A robot's electronics sit in a tube filled with nitrogen, immersed in oil. This cap closes one end, and every cable enters through it.

- Tube: 128 mm bore, 140 outside. Its end is flush with a frame plate, which has four M5 threads on a 76 mm radius at 45°.
- Pressure: up to 2.5 bar, from inside or outside.
- Seal: an O-ring of 3 mm cord in the bore.
- Cables: eight glands M12 × 1.5, each about 17 across, and one M16 × 1.5 for the tether, about 21 across. A spanner must reach each one.
- Inside, a tray of electronics is held by two M4 screws at 23 mm to either side of the centre and 10 above it; no leak path may arise there.
- Foam surrounds the cap, with a recess 168 mm across and 20 deep, and beyond it a bay 120 wide for glands and cables. Two pillars on the frame plate, 8 mm thick, stand 87 and 88 mm from the centre, so the cap may be 166 mm across at most.
- 20 a year.

At 2.5 bar the bore's area pushes with 0.25 × π/4 × 128² = 3.2 kN, or 800 N on each M5 screw. Strength is easy; sealing and room for nine glands shape the part.

It is turned from 6061-T6. The flange is 164 mm across and 12 mm thick in the middle, which gives the glands a full length of thread. Outside that it steps to 6 mm, so the screw heads sit low. A hollow spigot, 14 mm long, goes into the bore with 0.04 mm of play a side. Its groove leaves 2.3 mm for the 3 mm cord, a squeeze of 23% that works with pressure from either side.

The tether takes the centre, and the eight M12 threads lie on a 44 mm radius. Their spacing of 34 mm leaves 17 mm between neighbouring glands for a spanner.

The tray's M4 holes are blind, 7.5 mm of thread plus run-out, with almost 3 mm of solid metal behind them.

The part in FreeCAD (millimetres):

```python
"""Gland cap. z points out of the tube along its axis, and y points up."""

import math
import FreeCAD as App
import Part
from FreeCAD import Vector


def sin(degrees):
    return math.sin(math.radians(degrees))


def cos(degrees):
    return math.cos(math.radians(degrees))


def polar(radius, degrees, centre=(0, 0)):
    return centre[0] + radius * cos(degrees), centre[1] + radius * sin(degrees)


def both(points):
    """The points and their mirror images, with the first coordinate negated."""
    return [(side * p[0], *p[1:]) for p in points for side in SIDES]


SIDES = (1, -1)
PITCH = {3: 0.5, 4: 0.7, 5: 0.8, 6: 1, 10: 1.5, 12: 1.5, 16: 1.5, 20: 1.5}
CLEAR = {3: 3.4, 4: 4.5, 5: 5.5, 6: 6.6, 10: 11}
GROOVE = {2: (2.7, 1.5), 3: (4, 2.3), 4: (5.4, 2.9)}  # width and depth of an O-ring's groove, by cord
GLAND, BIG_GLAND = 12, 16
TUBE_AT = (1056, 100)
TUBE_D = 140
TUBE_BORE = 128
TUBE_CAP_D, TUBE_CAP_T, TUBE_SPIGOT_L, TUBE_SCREW_R, PORT_R, PORTS = 164, 12, 14, 76, 44, 8
TRAY_SCREW = (23, 10)
UP, DOWN = Vector(0, 0, 1), Vector(0, 0, -1)


def turned(profile):
    """Revolves a profile (radius, z) about z."""
    points = [Vector(r, 0, z) for r, z in profile]
    face = Part.Face(Part.makePolygon(points + points[:1]))
    return face.revolve(Vector(0, 0, 0), Vector(0, 0, 1), 360)


def level(points, z):
    return [Vector(p[0], p[1], z) for p in points]


def drilled(part, places, d, depth, direction=DOWN):
    return part.cut([Part.makeCylinder(d / 2, depth, p, direction) for p in places])


def tapped(part, places, d, depth, direction=DOWN):
    """Blind threads, with the tap drill's run-out under them."""
    part = drilled(part, places, d, depth, direction)
    return drilled(part, places, d - PITCH[d], depth + 2.5 * PITCH[d], direction)


TUBE_SCREWS = [polar(TUBE_SCREW_R, a, TUBE_AT) for a in (45, 135, 225, 315)]
PORT_HOLES = [polar(PORT_R, (k + 0.25) * 360 / PORTS) for k in range(PORTS)]
CAP_SCREWS = [(y - TUBE_AT[0], z - TUBE_AT[1]) for y, z in TUBE_SCREWS]


def tube_cap_profile():
    """The flange seats on z = 0, with the spigot below."""
    spigot, (groove, deep), middle = TUBE_BORE / 2 - 0.04, GROOVE[3], -TUBE_SPIGOT_L / 2
    return [(0, 0), (spigot - 6, 0), (spigot - 6, -TUBE_SPIGOT_L), (spigot - 1, -TUBE_SPIGOT_L), (spigot, 1 - TUBE_SPIGOT_L), (spigot, middle - groove / 2), (TUBE_BORE / 2 - deep, middle - groove / 2),
            (TUBE_BORE / 2 - deep, middle + groove / 2), (spigot, middle + groove / 2), (spigot, 0), (TUBE_CAP_D / 2, 0), (TUBE_CAP_D / 2, TUBE_CAP_T / 2), (TUBE_D / 2 - 2, TUBE_CAP_T / 2), (TUBE_D / 2 - 8, TUBE_CAP_T), (0, TUBE_CAP_T)]


def tube_cap(ports):
    cap = turned(tube_cap_profile())
    cap = drilled(cap, level(CAP_SCREWS, TUBE_CAP_T), CLEAR[5], TUBE_CAP_T)
    return drilled(cap, level(ports, TUBE_CAP_T), GLAND, TUBE_CAP_T)


cap = tube_cap(PORT_HOLES)
cap = drilled(cap, [Vector(0, 0, TUBE_CAP_T)], BIG_GLAND, TUBE_CAP_T)
cap = tapped(cap, level(both([TRAY_SCREW]), 0), 4, 7.5, UP)

result = cap
Part.show(result)
```
